At the rear a toy cat of 560 g rests on two free rollers, one in each paw, while its driven front wheels steer it, so the rollers are also dragged sideways in every turn. Each runs on a fixed 2 mm steel pin whose axis lies 8 mm above the floor, between two bosses that end 4.5 mm to either side of the paw's middle, in a space 17.4 mm across and 9.2 mm wide. At 0.25 m/s on household floors one roller may briefly carry the whole 5.5 N, it gets no oil after assembly, and 200,000 are wanted a year.

Sideways dragging decides against a soft tread: grip at the rear would fight the steering. A hard, slippery roller in one piece does better, and acetal also runs dry on steel, so it needs no bush. With 5.5 N on a bore 8.6 mm long the pressure is 5.5 / (2 × 8.6) = 0.32 MPa, which is slight.

The axis height gives a diameter of 16 mm, and that leaves 0.7 mm to the paw all round. The tread is 8 mm wide. It falls by 0.15 mm from the middle to rounded edges, which serves as draft from a parting line at mid width and helps the roller slip sideways.

The hub is longer than the tread, 8.6 mm, so that only its small ends touch the bosses, with 0.2 mm of play at each. The bore is 2.1 mm. Between hub and rim there is only a 1.8 mm web, since a solid roller would sink as it cools and run out of round.

The part in CadQuery (millimetres):

```python
"""Roller."""

import cadquery as cq

WHEEL_W = 8
ROLLER_D = 16
GEAR_BORE = 2.1

half, r = WHEEL_W / 2, ROLLER_D / 2
rim = [(GEAR_BORE / 2, -half - 0.3), (2.3, -half - 0.3), (2.4, -0.9), (r - 1.9, -0.9), (r - 1.7, -half), (r - 0.15, -half), (r, 0)]
roller = (
    cq.Workplane("XZ")
    .polyline([*rim, *((a, -b) for a, b in rim[-2::-1])])
    .close()
    .revolve(360, (0, 0, 0), (0, 1, 0))
    .edges(cq.selectors.RadiusNthSelector(-2))
    .fillet(0.8)
)

result = roller
```
